Servos lie on their sides on a base plate, each held only near its output end. We want a small guard at the free end: it should keep that end from lifting and take a stray knock before the servo does.

The plate has a slot of 16.2 × 3.2 mm for it, 3 mm deep. Measure along the slot from its middle. The servo's end face crosses the slot's line at 18.7 mm, at 44° to it, and the servo stands 22 mm above the plate. Over a guard 3 mm thick, the nearest touch of that face is at about 17 mm.

No steady load acts here. The guard is glued in. There are three servos in each product, so 90 guards a year, used in damp and dust.

A flat hook does both jobs, so this is a routed profile in 3 mm phenolic laminate. It is light, glues well and cannot short a lead.

The fin stands 28 mm high, 6 mm above the servo, so a flat object strikes the fin first. Its upright part ends 14 to 15 mm from the slot's middle, about 2 mm short of the servo's face. Above 22.5 mm a lip reaches out to 22 mm. It overlaps the servo's end by about 3 mm along the slot, with 0.5 mm of air below it. The servo can be slid in freely but cannot lift.

The foot is 28 mm long with a 16 mm tab. Its shoulders rest on the plate and resist tipping, while the tab and glue hold it down. Reliefs beside the tab let the shoulders seat. The far upper corner has an 8 mm radius, so that leads slide over it.

The model, in build123d:

```python
"""Guard fin. Stands on the base plate and reaches over the servo's foot; X points into the plate."""

from build123d import *

PLATE = 3
RELIEF_R, RELIEF_IN = 1.1, 0.7  # corner reliefs for a 2 mm router bit
FIN_TAB = 16
SERVO_W = 22
GUARD_H = 28


def outline(corners, radius):
    """A polygon with round corners; a corner's third number is a radius of its own."""
    area = sum(a[0] * b[1] - b[0] * a[1] for a, b in zip(corners, corners[1:] + corners[:1]))
    with BuildSketch() as sketch:
        Polygon(*[c[:2] for c in corners[:: 1 if area > 0 else -1]], align=None)
        for x, y, *own in corners:
            if r := own[0] if own else radius:
                fillet(sketch.vertices().sort_by_distance((x, y, 0))[0], r)
    return sketch.sketch


def tab(width):
    """A tab that stands out toward +X from an edge along Y."""
    with BuildSketch() as sketch:
        with Locations((PLATE / 2 - 0.5, 0)):
            Rectangle(PLATE + 1, width)
    return sketch.sketch


def tab_reliefs(width):
    with BuildSketch() as sketch:
        with Locations((RELIEF_IN, 0)), GridLocations(0, width + 2 * RELIEF_IN, 1, 2):
            Circle(RELIEF_R)
    return sketch.sketch


def with_tabs(plate, places, width):
    with BuildSketch() as sketch:
        add(plate)
        with Locations(*places):
            add(tab(width))
            add(tab_reliefs(width), mode=Mode.SUBTRACT)
    return sketch.sketch


with BuildPart() as fin:
    shape = outline([(0, -14, 0), (0, 14, 0), (-SERVO_W - 0.5, 15, 1.5), (-SERVO_W - 0.5, 22, 1), (-GUARD_H, 22), (-GUARD_H, -14, 8)], 2)
    extrude(with_tabs(shape, [Pos(0, 0)], FIN_TAB), PLATE)

result = fin.part
```
